- Carries spray liquid down to a nozzle that hangs under a drone's motor, and holds the nozzle there.
- Datum: lower face of the fitting above; z down.
- Fitting above: G1/8 inside thread, 13 mm deep. Nozzle below: G1/8 inside thread, 9 mm deep.
- The nozzle's top face should lie 70 to 85 mm below the datum.
- Both joints use bonded seals, 15.88 mm outside and 2.03 mm thick, which need flat faces.
- Flow: 0.8 l/min at up to 3.5 bar.
- Crop may push the nozzle's tip sideways with 10 N. The tip is 47 mm below the nozzle's top face.
- Farm chemicals. 800 a year.

Acetal resists the wet, cuts clean threads and is light, which matters at the end of an arm. Turning from rod gives both threads and both sealing faces on one axis.

The body is 16 mm across, just enough to back the 15.88 mm seals, and 72 mm long. With two seals the nozzle's face lies 76 mm below the fitting. The upper stud is 13 mm long and the lower one 10 mm. After the seal that puts 11 mm into the fitting and 8 mm into the nozzle, so neither stud bottoms before the seal is tight.

A 5 mm bore carries 0.8 l/min at about 0.7 m/s. It also leaves 1.7 mm of wall in the 8.4 mm relief behind each thread, which is the weakest section. At the upper relief 10 N on the tip acts over about 121 mm. That is 1.2 N m and about 24 MPa, against roughly 60 MPa for acetal.

The model, in CadQuery:

```python
"""Stem tube. G1/8 at both ends.

Here z points up, and z = 0 is the tube's upper sealing face, one seal (2.03 mm) below the brief's datum.
"""

import cadquery as cq

G18 = 9.728
LANCE_D, LANCE_L, LANCE_STUDS, LANCE_RELIEF, LANCE_NECK, LANCE_BORE = 16, 72, (13, 10), 2, 8.4, 5


def turned(points):
    """A solid of revolution from (diameter, place along the axis) corners."""
    return (
        cq.Workplane("XZ")
        .polyline([(d / 2, z) for d, z in points])
        .close()
        .revolve(360, (0, 0, 0), (0, 1, 0))
    )


top, foot = (
    [
        (LANCE_BORE, stud),
        (LANCE_NECK, stud),
        (G18, stud - (G18 - LANCE_NECK) / 2),
        (G18, LANCE_RELIEF),
        (LANCE_NECK, LANCE_RELIEF),
        (LANCE_NECK, 0),
        (LANCE_D, 0),
    ]
    for stud in LANCE_STUDS
)

result = turned([*top, *((d, -LANCE_L - z) for d, z in reversed(foot))])
```
